The turret turns on a palletizing robot's base and carries its shoulder; 200 a year. Datum: floor on the turning axis, x forward, y left, mm.
- Reducer case below, z 335: spigot 380, sixteen M12 on 412.
- Greased gears: wheel 285 across, z 385–409; pinion 75 at (−45, 169), its motor upright on z 464.
- Bearing 125 × 13 from z 416; seal 100 × 10 above.
- Shoulder axis x 350, z 720: greased reducer seats at y −3 (spigot 350, 24 M12 on 373), motor at y 118.
- Both motors: pilot 114.3, four M12 on 200.
- Stop pin 52, 95 deep, x 262; 135 kN sideways, 58 below its mouth; M8 retaining screw at z 397.
- Cables rise centrally: M8 clamp at z 478, hatch 118 (four M5 on 102) at (114, 76, 556), M36 × 1.5 conduit at (−45, 0, 530), facing back and 42° up.
- Guard: two M6, 80 apart, at (−16, −252, 361).
- Two M4 zero marks beside the shoulder.
- Turning axis's zero: a 4 mm pin hole in the rim, 60° from x toward y, z 345, in line with the base's.

Shoulder peak: 13 kN m.

Two reducers, two motors and a cable way have to meet in one stiff body, so I sand-cast it in ductile iron and mill the seats. The stop decides against aluminium: 135 kN at that lever presses the bore's mouth with about 210 MPa, over the yield of cast A356-T6.

A round platform of 246 radius covers the reducer. From it a hollow cheek, 149 wide, leans forward to the shoulder's ring. A dent in its near face brings that wall down to 14, like the far one. The cheek's hollow is also the cable room, reached by the hatch.

The shoulder's grease room is cored apart from the gear room, so the two fillings can't mix. The column's grease outlet sits at z 426, above the gears, so they are covered before grease shows. The lower spigot, bearing seat and seal seat are all bored from below on one axis. The motor pilots have 0.02 of play to keep the gears true. A lug at the front surrounds the stop's bore.

The model, in FreeCAD:

```python
"""Turret."""

import math
import FreeCAD as App
import Part
from FreeCAD import Vector

SHOULDER_OUT, SHOULDER_UP = 350, 720
J1_FACE = 222  # height of the J1 carrier's face
J2_FACE = -88
TRUE_FIT = 0.02  # H7/h6: the pilots that centre a motor's shaft on its reducer, which allows 0.03 in all; each is gauged in the machine and recut to size
LEAD = 1  # lead-in of seats and spigots
DRILL_POINT = 140
FIXTURE = 7  # holes that hold a large piece on the mill's plate
COARSE = {3: 0.5, 4: 0.7, 5: 0.8, 6: 1, 8: 1.25, 10: 1.5, 12: 1.75, 16: 2}
CLEAR = {3: 3.4, 4: 4.5, 5: 5.5, 6: 6.6, 8: 9, 10: 11, 12: 13.5, 16: 17.5}
PLUG = 12
FINE = 1.5
CONDUIT_THREAD = 36
PLUG_SEAT = 20
ZERO_HOLE, ZERO_DEEP = 4, 8  # pins in these holes line up with each other, or with a zero mark, at each axis's zero


class R320:
    spigot, flange, seat = 380, (78, 113), 242
    pcd, screws, screw = 412, 16, 12


class R700:
    d, spigot, flange, case, seat = 395, 350, (40, 85), (8, 150), 206
    pcd, screws, screw, screw_len = 373, 24, 12, 65


SPIGOT_DEEP, TAIL_ROOM = 10, 4  # the room past the end of a case


class LARGE:
    flange, pilot, pcd, screw, screw_len = 18, 114.3, 200, 12, 35


PILOT_H = 4
WAVE = 2
STOP_R = 262
DOG = 52
DOG_DEEP = 95
DOG_GROOVE = (62, 6, 3.5)
DOG_SCREW = (8, 16)
TURRET_R, TURRET_TOP, DOME_R, DOME_TOP, LUG_TIP = 246, 388, 162, 446, 305
CHEEK_NEAR, CHEEK_FAR, CHEEK_POCKET, RING_R = -77, 72, 22, 210
SLOPE, SLOPE_AT = 48, (-45, 530)  # the cheek's back, and the conduit's place on it
HATCH_AT = (114, 556)
HATCH = 118
HATCH_HOLE = 84
HATCH_Y = 76
MODULE = 2.5
PINION_TEETH = 28
WHEEL_TEETH = 112
PINION_ANGLE = 105
GEAR_BEARING, GEAR_BEARING_Z, TUBE_SEAL = (100, 125, 13), 416, (80, 100, 10)
GUARD_Y = -252
GUARD_X = (-106, 74)
J1_LEVEL, J1_ZERO = 426, 60  # the grease outlet, which lies over the gears' teeth, and the angle of the zero holes
TURRET_CLAMP_Z = 478
CHEEK_INNER = 58
MARK_W = 26
MARK_ANGLE = 194  # their pad stands on the cheek's near face
MOTOR_WALL = 32  # between a motor and its reducer's grease
X, Y, Z = Vector(1, 0, 0), Vector(0, 1, 0), Vector(0, 0, 1)


def polar(r, angle):
    return r * math.cos(math.radians(angle)), r * math.sin(math.radians(angle))


def circle_of(d, count, first=0.0):
    return [polar(d / 2, first + 360 * k / count) for k in range(count)]


def corners(x, y):
    return [(x, y), (-x, y), (-x, -y), (x, -y)]


def plane(origin, x, z):
    """A placement with its x and z along the given ways."""
    return App.Placement(origin, App.Rotation(x, z.cross(x), z, "ZXY"))


def facing(origin, way):
    """A plane on a face; way points out of the metal."""
    return plane(Vector(*origin), Y if abs(way.x) > 0.7 else X, way)


def shifted(on, x=0.0, y=0.0, z=0.0):
    return on * App.Placement(Vector(x, y, z), App.Rotation())


def back(on, z=0.0):
    """The plane at height z, looking the other way."""
    return on * App.Placement(Vector(0, 0, z), App.Rotation(X, 180))


def spun(on, angle):
    return on * App.Placement(Vector(0, 0, 0), App.Rotation(Z, angle))


def placed(shape, on):
    return shape.transformed(on.toMatrix())


XY = App.Placement()
YZ = plane(Vector(0, 0, 0), Y, X)
SIDE = plane(Vector(0, 0, 0), X, Vector(0, -1, 0))  # x forward, y up, its normal toward the arm
J2 = Vector(SHOULDER_OUT, 0, SHOULDER_UP)
J2_CASE = plane(J2 + Y * J2_FACE, X, Y)
TURRET_FOOT = J1_FACE + R320.flange[1]
PINION_AT = polar(MODULE * (PINION_TEETH + WHEEL_TEETH) / 2, PINION_ANGLE)
J1_MOTOR_SEAT = plane(Vector(*PINION_AT, J1_FACE + R320.seat), X, Z)
CENTRE = [(0, 0)]


def point_of(d):
    return d / 2 / math.tan(math.radians(DRILL_POINT / 2))


def rounded_path(points):
    """Closed (x, y) or (x, y, radius) corners as runs: (start, end), or (start, middle, end) for an arc."""
    knees = []
    for a, b, c in zip(points[-1:] + points[:-1], points, points[1:] + points[:1]):
        here = Vector(b[0], b[1], 0)
        if len(b) == 2:
            knees.append((here,))
            continue
        u = (Vector(a[0], a[1], 0) - here).normalize()
        v = (Vector(c[0], c[1], 0) - here).normalize()
        half = u.getAngle(v) / 2
        leg = b[2] / math.tan(half)
        middle = here + (u + v).normalize() * (b[2] / math.sin(half) - b[2])
        knees.append((here + u * leg, middle, here + v * leg))
    runs = []
    for knee, after in zip(knees, knees[1:] + knees[:1]):
        if len(knee) == 3:
            runs.append(knee)
        if (knee[-1] - after[0]).Length > 1e-6:
            runs.append((knee[-1], after[0]))
    return runs


def outline(points, on=XY):
    """A face through corners, which may have a radius."""
    edges = [Part.LineSegment(*run).toShape() if len(run) == 2 else Part.Arc(*run).toShape() for run in rounded_path(points)]
    return placed(Part.Face(Part.Wire(edges)), on)


def round_body(points, on=XY):
    """A half section (r, z) revolved about the plane's normal."""
    return placed(outline(points, SIDE).revolve(Vector(0, 0, 0), Z, 360), on)


def rod(d, z0, z1, on=XY):
    return placed(Part.makeCylinder(d / 2, z1 - z0, Vector(0, 0, z0)), on)


def inset(points, d):
    """Anticlockwise corners moved inward, with their arcs kept concentric."""
    moved = []
    for a, b, c in zip(points[-1:] + points[:-1], points, points[1:] + points[:1]):
        u = Vector(b[0] - a[0], b[1] - a[1], 0).normalize()
        v = Vector(c[0] - b[0], c[1] - b[1], 0).normalize()
        m, n = Z.cross(u), Z.cross(v)
        step = (m + n) * (d / (1 + m.dot(n)))
        radius = [r - math.copysign(d, u.cross(v).z) for r in b[2:]]
        moved.append((b[0] + step.x, b[1] + step.y, *radius))
    return moved


def outward(shape):
    """The solid in a closed shell, with its faces turned outward."""
    solid = Part.makeSolid(shape.Shells[0])
    return Part.makeSolid(Part.Shell(solid.Faces))


def drafted(points, depth, draft):
    """A solid that goes down from its profile, with sides that lean inward."""
    drop = Vector(0, 0, -depth)
    end_points = inset(points, depth * math.tan(math.radians(draft)))
    faces = [outline(points), outline(end_points).translated(drop)]
    for near, far in zip(rounded_path(points), rounded_path(end_points)):
        start, end = far[0] + drop, far[-1] + drop
        if len(near) == 2:
            faces.append(Part.Face(Part.makePolygon([near[0], near[1], end, start, near[0]])))
        else:
            arc = Part.Arc(*near).toShape()
            side = Part.LineSegment(near[0], start).toShape()
            faces.append(side.revolve(arc.Curve.Center, arc.Curve.Axis, math.degrees(arc.LastParameter - arc.FirstParameter)))
    shell = Part.makeCompound(faces)
    shell.sewShape()
    return outward(shell)


def raised(points, on, height, draft=0.0, edge=0.0):
    """A profile raised from a plane, with draft and a rounded top edge."""
    if not draft:
        return placed(outline(points).extrude(Vector(0, 0, height)), on)
    depth = abs(height)
    body = drafted(points, depth, draft)
    if edge:
        body = body.makeFillet(edge, [e for e in body.Edges if abs(e.CenterOfMass.z + depth) < 1e-4])
    if height > 0:
        body = body.mirror(Vector(0, 0, 0), Z)
    return placed(outward(body), on)


def tools(half, on, spots):
    """A half section as a tool at each of the spots."""
    tool = round_body(half)
    return [placed(tool, shifted(on, x, y)) for x, y in spots]


def tapped(on, spots, d, depth, pitch=None, through=0):
    pitch = pitch or COARSE[d]
    core = round((d - pitch) * 10) / 10
    deep = max(depth + 2 * pitch, through)
    return tools([(0, 0.5), (d / 2, 0.5), (d / 2, -depth), (core / 2, -depth), (core / 2, -deep), (0, -deep - point_of(core))], on, spots)


def drilled(on, spots, d, depth):
    return tools([(0, 0.5), (d / 2, 0.5), (d / 2, -depth), (0, -depth - point_of(d))], on, spots)


def bored(on, d, depth, above=0, at=CENTRE):
    r, top = d / 2, above + 0.5
    if above:
        return tools([(0, top), (r, top), (r, -depth), (0, -depth)], on, at)
    return tools([(0, top), (r + LEAD, top), (r + LEAD, 0), (r, -LEAD), (r, -depth), (0, -depth)], on, at)


def boss(on, d, height):
    """A cast round boss that ends at the plane."""
    return round_body([(0, 0), (d / 2, 0), (d / 2 + height / 8, -height), (0, -height)], on)


def case_spots(r):
    return circle_of(r.pcd, r.screws, PINION_ANGLE + 180 / r.screws if r is R320 else 180 / r.screws)


def motor_spots(m):
    return circle_of(m.pcd, 4, 45)


def case_cuts(r, frame, rim):
    """Where a reducer's case sits in its housing."""
    seat = back(frame, r.flange[1])
    return [bored(back(frame, rim), r.d + 3, r.flange[1] - rim), bored(seat, r.spigot + TRUE_FIT, SPIGOT_DEEP + 4),
            tapped(seat, case_spots(r), r.screw, r.screw_len - (r.flange[1] - r.flange[0]) + 3)]


def tail_cut(r, frame):
    """The room of a case that runs on past its spigot."""
    start = r.flange[1] + SPIGOT_DEEP + 4
    return bored(back(frame, start), r.spigot - 2, r.case[1] + TAIL_ROOM - start, above=1)


def motor_cuts(m, seat, depth=0):
    """The pilot runs through the wall, so that it can be cut in one holding with the reducer's seat."""
    return [bored(seat, m.pilot, depth or MOTOR_WALL + 1), tapped(seat, motor_spots(m), m.screw, m.screw_len - m.flange + 3)]


def grease_room(r, m, frame):
    """The cast room behind a reducer, and the way for the motor's shaft."""
    wall, way = r.seat - MOTOR_WALL, m.pilot / 2 - 8
    inner = r.spigot / 2 - 2
    return round_body([(0, r.flange[1] + SPIGOT_DEEP), (inner, r.flange[1] + SPIGOT_DEEP), (inner - 1, wall, 5),
                       (way, wall), (way, r.seat - PILOT_H), (0, r.seat - PILOT_H)], frame)


def zero_hole(r, angle, z):
    """A reamed radial hole in a rim."""
    core, deep = ZERO_HOLE - 0.15, ZERO_DEEP + 2
    half = [(0, 0.5), (ZERO_HOLE / 2, 0.5), (ZERO_HOLE / 2, -deep), (core / 2, -deep), (0, -deep - point_of(core))]
    return tools(half, spun(XY, angle) * facing((r, 0, z), X), CENTRE)


def plug_cuts(on, above, through):
    return [[rod(PLUG_SEAT, 0, above + 0.5, on)], tapped(on, CENTRE, PLUG, 16, FINE, through)]


UNDER = back(XY, TURRET_FOOT)
SLOPE_WAY = Vector(polar(1, SLOPE + 90)[0], 0, polar(1, SLOPE + 90)[1])
CONDUIT_SEAT = plane(Vector(SLOPE_AT[0], 0, SLOPE_AT[1]) - SLOPE_WAY * 3, Y, SLOPE_WAY)
HATCH_FACE = facing((HATCH_AT[0], HATCH_Y, HATCH_AT[1]), Y)
HATCH_SPOTS = circle_of(102, 4, 45)
RING_FACE = back(J2_CASE, R700.case[0])
TURRET_MARKS = [polar(at, MARK_ANGLE) for at in (216, 216 + MARK_W + 1)]
GUARD_FACE = facing((sum(GUARD_X) / 2, GUARD_Y, TURRET_FOOT + 26), Vector(0, -1, 0))
GUARD_SPOTS = [(-40, 0), (40, 0)]
PEDESTAL, PEDESTAL_TOP, PEDESTAL_END, MOTOR_STEP = 97, J1_MOTOR_SEAT.Base.z, PINION_AT[1] + 94, 92
J1_OUTLET, CLAMP_SCREW = facing((PINION_AT[0], PEDESTAL_END - 1, J1_LEVEL), Y), facing((0, CHEEK_FAR, TURRET_CLAMP_Z), Y)
DOG_SIDE = facing((LUG_TIP, 0, TURRET_FOOT + DOG_GROOVE[0]), X)
J2_MOTOR_SEAT = shifted(J2_CASE, z=R700.seat)
TURRET_CUTS = [
    bored(UNDER, R320.spigot + TRUE_FIT, SPIGOT_DEEP + 4),  # case spigot
    tapped(UNDER, [(x, -y) for x, y in case_spots(R320)], R320.screw, 23),  # J1 case screws
    bored(back(XY, GEAR_BEARING_Z), GEAR_BEARING[1], GEAR_BEARING[2] + WAVE),  # gear bearing H7
    bored(back(XY, GEAR_BEARING_Z + GEAR_BEARING[2] + WAVE), TUBE_SEAL[1], TUBE_SEAL[2]),  # tube seal H8
    bored(UNDER, DOG, DOG_DEEP, at=[(STOP_R, 0)]),  # stop dog
    tapped(DOG_SIDE, CENTRE, DOG_SCREW[0], LUG_TIP - STOP_R - DOG / 2 + 3),  # stop dog screw
    *motor_cuts(LARGE, J1_MOTOR_SEAT, PILOT_H + 2),
    bored(shifted(J1_MOTOR_SEAT, z=-PILOT_H - 2), 94, 24, above=1),  # way for the pinion
    *plug_cuts(J1_OUTLET, 2, 20),  # J1 outlet
    zero_hole(TURRET_R, J1_ZERO, TURRET_FOOT + 10),
    drilled(CLAMP_SCREW, CENTRE, CLEAR[8], CHEEK_FAR - CHEEK_INNER + 1),  # harness clamp
    *case_cuts(R700, J2_CASE, R700.case[0]), tail_cut(R700, J2_CASE),
    *motor_cuts(LARGE, J2_MOTOR_SEAT),
    tapped(J2_MOTOR_SEAT, circle_of(224, 2, 90), PLUG, 16, FINE, 36),  # J2 plugs
    tapped(RING_FACE, TURRET_MARKS, 4, 9),  # zero marks
    tapped(GUARD_FACE, GUARD_SPOTS, 6, 13),  # guard screws
    tapped(HATCH_FACE, HATCH_SPOTS, 5, 12),  # hatch screws
    drilled(UNDER, [polar(232, a) for a in (45, 135, 190, 310)], FIXTURE, TURRET_TOP - TURRET_FOOT + 2),  # fixture holes
    tapped(CONDUIT_SEAT, CENTRE, CONDUIT_THREAD, 19, FINE),  # conduit
]


def on_slope(x, inset=0.0):
    """The point of the cheek's back at x, or so far inside it."""
    return x, SLOPE_AT[1] + (x - SLOPE_AT[0]) * math.tan(math.radians(SLOPE)) - inset / math.cos(math.radians(SLOPE))


CHEEK = [(-118, 370), (298, 370), (302, 414, 60), (350, 482, 150), (440, 552), (300, 760), on_slope(165), (*on_slope(-118), 30)]
DOG_BOSS = TURRET_FOOT + DOG_DEEP + 8
CHEEK_HOLLOW = [(-76, DOME_TOP + 4, 5), (176, DOME_TOP, 10), (186, 386, 10), (220, 386, 10), (226, DOG_BOSS, 10), (298, DOG_BOSS, 8), (314, 466, 8), (290, 560),
                on_slope(180, 15), (*on_slope(-76, 15), 5)]
CHEEK_REAR = [(-70, DOME_TOP + 7, 5), (108, DOME_TOP + 7, 8), (*on_slope(108, 17), 8), (*on_slope(-70, 17), 4)]
CHEEK_DENT = [(124, 425, 18), (268, 425, 18), (308, 486, 10), (232, 520, 150), (176, 566, 20), (124, 566, 18)]
PEDESTAL_PLAN = [(PINION_AT[0] + x, *rest) for x, *rest in ((-PEDESTAL - 5, 0), (PEDESTAL + 5, 0), (PEDESTAL, PEDESTAL_END, 24), (-PEDESTAL, PEDESTAL_END, 24))]


def turret_skin():
    rim, seat = R700.case[0], R700.seat
    foot = shifted(XY, z=TURRET_FOOT)
    skin = raised(CHEEK, SIDE, -CHEEK_NEAR, 2, 10).fuse(raised(CHEEK, SIDE, -CHEEK_FAR, 2, 10)).removeSplitter()
    skin = skin.cut(raised(CHEEK_DENT, shifted(SIDE, z=-CHEEK_NEAR + 1), -CHEEK_POCKET, 14, 6))
    platform = round_body([(0, TURRET_FOOT), (TURRET_R, TURRET_FOOT), (TURRET_R - 2, TURRET_TOP - 2, 10), (DOME_R + 3, TURRET_TOP + 4, 8),
                           (DOME_R - 1, DOME_TOP - 10, 20), (0, DOME_TOP + 2)])  # platform and gear dome
    drum = round_body([(0, rim), (RING_R - 2, rim), (RING_R, -J2_FACE), (RING_R - 3, 128, 40), (190, 158, 30), (180, seat - 10, 24),
                       (130, seat - 3), (129, seat), (0, seat)], J2_CASE)
    lug = [(150, -150), (LUG_TIP - 4, -52, 25), (LUG_TIP, 0), (LUG_TIP - 4, 52, 25), (150, 150)]
    ridge = [(-152, TURRET_FOOT), (152, TURRET_FOOT), (152, TURRET_TOP - 7), (0, TURRET_TOP - 2), (-152, TURRET_TOP - 7)]
    dog_lug = raised(lug, foot, TURRET_TOP - TURRET_FOOT).common(raised(ridge, YZ, LUG_TIP + 5))  # lug of the stop dog
    slant = [(0, TURRET_FOOT), (PEDESTAL_END + 5, TURRET_FOOT), (PEDESTAL_END + 5, PEDESTAL_TOP + 2), (0, PEDESTAL_TOP + 7.5)]
    pedestal = raised(PEDESTAL_PLAN, foot, DOME_TOP).common(raised(slant, shifted(YZ, z=-TURRET_R), 2 * TURRET_R))  # pedestal of the J1 motor
    hatch = boss(HATCH_FACE, HATCH + 2, 8)
    guard = raised([(x, y, 6) for x, y in corners(58, 17)], shifted(GUARD_FACE, z=-24), 24, 3)
    marks = raised([(198, -18), (260, -18, 5), (260, 18, 5), (198, 18)], spun(shifted(RING_FACE, z=-14), MARK_ANGLE), 14, 3)  # pad of the zero marks
    for part in (platform, drum, dog_lug, pedestal, hatch, guard, marks):
        skin = skin.fuse(part).removeSplitter()
    return skin


def turret_rooms():
    """The J1 gear room with the hollow cheek over it, and the J2 grease room."""
    roof, low = GEAR_BEARING_Z, TURRET_FOOT + SPIGOT_DEEP
    cheek = raised(CHEEK_HOLLOW, shifted(SIDE, z=42), -42 - CHEEK_INNER)
    cheek = cheek.fuse(raised(CHEEK_REAR, shifted(SIDE, z=40), 23)).removeSplitter()
    cheek = cheek.cut(rod(2 * RING_R + 8, 0, R700.seat, J2_CASE))
    room = round_body([(0, low), (188, low), (187, 369, 6), (155, 371), (150, 376), (148, roof, 4), (44, roof), (44, DOME_TOP + 6), (0, DOME_TOP + 6)])
    pinion = round_body([(0, 358), (20, 358), (30, 373), (80, 375, 10), (80, PEDESTAL_TOP - 29, 10), (0, PEDESTAL_TOP - 29)], shifted(XY, *PINION_AT))
    tube = rod(88, DOME_TOP + 6, DOME_TOP + 14)
    hatch = rod(HATCH_HOLE, -30, 1, HATCH_FACE)
    conduit = round_body([(0, -20), (13, -20), (13, 0), (25, 0), (25, 4), (0, 4)], CONDUIT_SEAT)  # the conduit's seat and way are cored
    for part in (pinion, cheek, tube, hatch, conduit):
        room = room.fuse(part).removeSplitter()
    inner, wall = R700.spigot / 2 - 3, R700.seat - MOTOR_WALL
    relief = round_body([(126, wall - 8), (inner + 1, wall - 8), (inner - 4, wall + 11, 14), (132, wall + 14, 5)], J2_CASE)
    return room, grease_room(R700, LARGE, J2_CASE).fuse(relief).removeSplitter()


def make_turret():
    turret = turret_skin()
    for room in turret_rooms():
        turret = turret.cut(room)
    step = Part.makeBox(2 * (PEDESTAL + 10), 2 * (MOTOR_STEP + 10), 10, Vector(-PEDESTAL - 10, -MOTOR_STEP, 0))
    turret = turret.cut(placed(step, J1_MOTOR_SEAT)).removeSplitter()  # milled face of the J1 motor
    for cut in TURRET_CUTS:
        turret = turret.cut(cut)
    return turret.removeSplitter()


result = make_turret()
Part.show(result)
```
